- The fixed head of a robot's lifting column. It holds a vacuum seal and a steadying bearing round the turning shaft; air inside, vacuum outside.
- Datum: top face of the lift tube, on the axis.
- Lift tube: a spigot 245.9 mm across and 5.5 mm high, 238 mm bore, twelve M6 screws from below on a 280 mm circle. A 3 mm O-ring of 250 mm mean diameter lies round the spigot.
- Bearing: 250 mm outside, z = 149.5 to 173.5; it must be free to shift axially.
- Seal: 260 mm outside, z = 174 to 244, pressed down by a cap with twelve M6 screws on a 281 mm circle.
- The collar sinks into a 320 mm opening as the column goes down; at the lowest stop the opening's top edge is level with z = 196.
- Load: up to 10 kN sideways at the bearing.
- 30 a year.

Three bores must share one axis: 246 mm for the tube's spigot, 250 for the bearing and 260 for the seal. They are turned in 304 hollow bar, and the polished steel suits the vacuum outside. The first opens at the foot and the other two at the top, so the part is turned round between them, and must then be clocked true to the bore already finished.

The bearing's seat is 24.5 mm long for a 24 mm bearing, so it floats. The seal stands on the step at z = 174. The collar ends at 243.5, half a millimetre below the seal's top, so the cap clamps the seal and not the collar.

At the foot, a recess 254 mm across and 2.3 mm deep forms the O-ring's groove together with the spigot.

The body is 292 mm across. The top 28 mm widens to 302, which leaves 7.5 mm of metal outside the cap's threads instead of 2.5. The body clears the opening by 14 mm all round, and the wide top stops 19.5 mm above it. Sideways load bends the foot to less than 2 MPa. A blind 8 mm hole in the side completes it.

The part in FreeCAD (millimetres):

```python
"""Collar."""

import math
import FreeCAD as App
import Part
from FreeCAD import Vector


def polar(radius, angle):
    return radius * math.cos(math.radians(angle)), radius * math.sin(math.radians(angle))


def bolt_circle(d, count):
    return [polar(d / 2, 360 * k / count) for k in range(count)]


GROOVE_W = 4
GROOVE_DEPTH = 2.3
LEAD_IN = 0.5
CLAMP_GAP = 0.5
TUBE_BORE = 238
COLLAR_Z, COLLAR_D, COLLAR_RING_D, COLLAR_RING_H, COLLAR_SCREWS = 1413, 292, 302, 28, bolt_circle(280, 12)
COLLAR_HOLE_ANGLE, COLLAR_HOLE_Z = -75, 1585
COLLAR_PILOT, COLLAR_PILOT_H, COLLAR_SEAL = 246, 6, 250
CAP_Z = 1657
CAP_SCREWS = bolt_circle(281, 12)
NECK_FLOAT = 0.5
STEADY_D, STEADY_W, MAIN_SEAL_D, MAIN_SEAL_H = 250, 24, 260, 70  # ball bearing 61840 and the seal above it
MAIN_SEAL_Z = CAP_Z - MAIN_SEAL_H
STEADY_Z, COLLAR_H = MAIN_SEAL_Z - NECK_FLOAT - STEADY_W, CAP_Z - CLAMP_GAP - COLLAR_Z


def drill(points, way, d, depth):
    """Plain holes; a tapped hole is drawn at its major diameter."""
    return [Part.makeCylinder(d / 2, depth, p, way) for p in points]


def half_section(*corners, edge=LEAD_IN):
    """Half of a turned piece from (diameter, z) corners, listed anticlockwise, with its outer corners chamfered."""
    points, rim = [Vector(d / 2, z, 0) for d, z in corners], []
    for a, b, c in zip(points[-1:] + points, points, points[1:] + points[:1]):
        convex = edge and b.x > 0 and (b - a).cross(c - b).z > 0
        rim += [b + (a - b).normalize() * edge, b + (c - b).normalize() * edge] if convex else [b]
    outline = [Vector(p.x, 0, p.y) for p in rim]
    return Part.Face(Part.makePolygon(outline + outline[:1]))


def make_collar():
    """The main seal stands proud of it, and the cap clamps the seal on its shoulder; the steady bearing floats beneath."""
    steady, seal, ring, recess = STEADY_Z - COLLAR_Z, MAIN_SEAL_Z - COLLAR_Z, COLLAR_H - COLLAR_RING_H, COLLAR_SEAL + GROOVE_W
    section = half_section((TUBE_BORE, COLLAR_PILOT_H), (COLLAR_PILOT, COLLAR_PILOT_H), (COLLAR_PILOT, GROOVE_DEPTH), (recess, GROOVE_DEPTH), (recess, 0), (COLLAR_D, 0), (COLLAR_D, ring),
                           (COLLAR_RING_D, ring), (COLLAR_RING_D, COLLAR_H), (MAIN_SEAL_D, COLLAR_H), (MAIN_SEAL_D, seal), (STEADY_D, seal), (STEADY_D, steady), (TUBE_BORE, steady))
    collar = section.revolve(Vector(0, 0, 0), Vector(0, 0, 1), 360)
    holes = drill([Vector(x, y, COLLAR_H) for x, y in CAP_SCREWS], Vector(0, 0, -1), 6, 14)
    holes += drill([Vector(x, y, 0) for x, y in COLLAR_SCREWS], Vector(0, 0, 1), 6, 14)
    # 8 deep, drawn from its floor to 1 mm outside the collar
    floor = Vector(*polar(COLLAR_D / 2 - 8, COLLAR_HOLE_ANGLE), COLLAR_HOLE_Z - COLLAR_Z)
    holes += drill([floor], Vector(*polar(1, COLLAR_HOLE_ANGLE), 0), 8, 8 + 1)
    return collar.cut(holes)


result = make_collar()
Part.show(result)
```
